Base for two linear guides, drives and power supply in a bench reagent dispenser; 500 a year. Positions are x/y in mm from the middle and front.

- Frame: flanges x ±158 to ±172, M3 nuts ±163.5/147, ±163.5/283; the right flange is notched to x 161 from y 171 to 217 for the belt motor, 35 square.
- Rails, 12 wide, square to each other, M4 from below: -40/166, 10/166, 85/166, 135/166; -128/177.5, -128/202.5, -128/227.5, -128/252.5.
- Pins 4: -48.85/174, 142.35/174, -136/166.65, -136/263.35 beside the rails; 148.1/157.6.
- Belt motor 140/194: boss 22, M3 at ±13, moves -4 to +1 in x.
- Lift motor, 35 square, hangs through -90/192, moves ±4 in y.
- Supply below: M3 27.5/220, 82.5/220.
- M3 for guard, bracket, sensors, idler: -32/142, 49/142, 130/142, -100/295, -80/295, -55/166, -112/271.5, -16/151, -53/194.
- M4 for housing, earth: ±155/172, ±45/310, 25/285.
- Cable grommet: hole 38 at -20/265.

Room: x ±172, y 136 to 325. The head tilts the second rail with 6 N x 135 mm.

Both rails and all their drives refer to each other, so I put them on one plate, 340 x 179.5 mm. It is laser-cut from 4.76 mm mild steel S235 and stays flat, with no bends to disturb the rails.

The thickness serves the threads and pins. An M3 thread has 4.76/0.5 = 9.5 turns in it, where 1.5 mm sheet would give three. The 4 mm pins are pressed into 3.98 mm holes. A laser holds only about 0.1 mm, so these five holes are left out of its cut, and are drilled and reamed in one setting. Two pins touch the side of each rail, which is pushed against them before its screws are tightened; that sets the rails square.

The lift motor hangs in a 39 x 45 mm window, with 1 mm to spare at each end of its travel. The strip left of this window carries the head's moment. Less a rail hole it is 56 mm wide, so it sees 6 x 810/(56 x 4.76²) = 4 MPa.

The belt motor has slots for its boss and screws, which give the 5 mm of adjustment.

The part in CadQuery (millimetres):

```python
"""Deck."""

import cadquery as cq

PLATE = 4.76
PIN_SEAT = 3.98
WALL = 3
TIP_X = -16  # the line of the tips, the channel and the vessel
CHANNEL_END = 133
HOOD_W = 338
HOOD_REAR = 324
BRACKET_HOLE = 11
BASE_SCREWS = [(HOOD_W / 2 - WALL - BRACKET_HOLE, 172), (WALL - HOOD_W / 2 + BRACKET_HOLE, 172),
               *((x, HOOD_REAR - WALL - BRACKET_HOLE) for x in (-45, 45))]  # the rear pair
DECK_SCREWS = [(x, y) for x in (-163.5, 163.5) for y in (147, 283)]
CABLE_WAY, CABLE_WAY_D, DECK_EARTH = (-20, 265), 38, (25, 285)
SUPPLY = (55, 220)  # hangs under the deck, terminals down
SUPPLY_SCREWS = [(SUPPLY[0] + x, SUPPLY[1]) for x in (-27.5, 27.5)]
NEST = (83, 68.5)
ARM_W = 24
LOCK = (59, 54.5)
LOCK_OPEN = 10
LOCK_TAIL = (10, 33)
GUARD_Y = 150
GUARD_SCREWS = (-32, 49, 130)
BLOCK_L = 34.7
RAIL_W = 12
MOTOR_HOLES = [(x, y) for x in (-13, 13) for y in (-13, 13)]  # NEMA 14
X_BLOCK = (123, 166)
X_RAIL = 47.5
X_RAIL_HOLES = (-87.5, -37.5, 37.5, 87.5)
X_TRAVEL = (-152.5, 0)
BELT_Y = 194
PULLEY_X = 140
IDLER_X = -53
TAKE_UP = (-4, 1)
LIFT = (-90, 172)
Y_RAIL = (-128, 215)
Y_RAIL_HOLES = (-37.5, -12.5, 12.5, 37.5)
Y_BLOCKS = (-25, 25)
Y_TRAVEL = 4
Y_MOTOR = 283
Y_BRACKET_HOLES = [(-10, 12), (10, 12)]
FOOT_REAR = 82
LEAD_Y = 20
STOP_PINS = [*((X_BLOCK[0] + t + s * (BLOCK_L / 2 + 2), X_BLOCK[1] + RAIL_W / 2 + 2) for t, s in zip(X_TRAVEL, (-1, 1))),
             *((Y_RAIL[0] - RAIL_W / 2 - 2, Y_RAIL[1] + y + s * (BLOCK_L / 2 + Y_TRAVEL + 2)) for y, s in zip(Y_BLOCKS, (-1, 1)))]
LOCK_AT = cq.Location((NEST[0] + LOCK[0], NEST[1] + LOCK[1], 0), (0, 0, 1), LOCK_OPEN)
LOCK_PIN = (LOCK_AT * cq.Location((LOCK_TAIL[0] + 2, LOCK_TAIL[1], 0))).toTuple()[0][:2]
SENSOR_NOSE = 13
SENSOR_GAP = 0.5
X_HOME = (X_BLOCK[0] - ARM_W / 2 + X_TRAVEL[0] - SENSOR_GAP - SENSOR_NOSE, X_BLOCK[1])
Y_HOME = (-112, LIFT[1] + FOOT_REAR + Y_TRAVEL + SENSOR_GAP + SENSOR_NOSE)
VESSEL_SENSOR = (TIP_X, 151)


def rect(x0, x1, y0, y1, r):
    return (
        cq.Workplane("XY")
        .moveTo((x0 + x1) / 2, (y0 + y1) / 2)
        .rect(x1 - x0, y1 - y0)
        .extrude(PLATE)
        .edges("|Z")
        .fillet(r)
    )


def deck_threads():
    """The deck's M3 holes."""
    return [*((x, GUARD_Y - 8) for x in GUARD_SCREWS), *((LIFT[0] + x, Y_MOTOR + y) for x, y in Y_BRACKET_HOLES),
            X_HOME, Y_HOME, VESSEL_SENSOR, (IDLER_X, BELT_Y)]


def rail_screws():
    return [*((X_RAIL + x, X_BLOCK[1]) for x in X_RAIL_HOLES), *((Y_RAIL[0], Y_RAIL[1] + y) for y in Y_RAIL_HOLES)]


deck = rect(-170, 170, CHANNEL_END + 4.5, 317, 4)
deck = deck.cut(rect(LIFT[0] - 19.5, LIFT[0] + 19.5, LIFT[1] + LEAD_Y - 22.5, LIFT[1] + LEAD_Y + 22.5, 2.5))  # the lift's motor hangs here
deck = deck.pushPoints([CABLE_WAY]).circle(CABLE_WAY_D / 2).cutBlind(PLATE)

# the motor slides in to take the belt, and out to tension it
motor_x = PULLEY_X + sum(TAKE_UP) / 2
slide = TAKE_UP[1] - TAKE_UP[0]
deck = (
    deck.pushPoints([(motor_x, BELT_Y)])
    .slot2D(slide + 22.5, 22.5)
    .cutBlind(PLATE)
    .pushPoints([(motor_x + x, BELT_Y + y) for x, y in MOTOR_HOLES])
    .slot2D(slide + 3.4, 3.4)
    .cutBlind(PLATE)
)

for points, d in (
    (DECK_SCREWS + SUPPLY_SCREWS, 3.4),
    (rail_screws(), 4.5),
    (deck_threads(), 3),
    ([*BASE_SCREWS, DECK_EARTH], 4),
    ([*STOP_PINS, LOCK_PIN], PIN_SEAT),
):
    deck = deck.pushPoints(points).circle(d / 2).cutBlind(PLATE)

result = deck
```
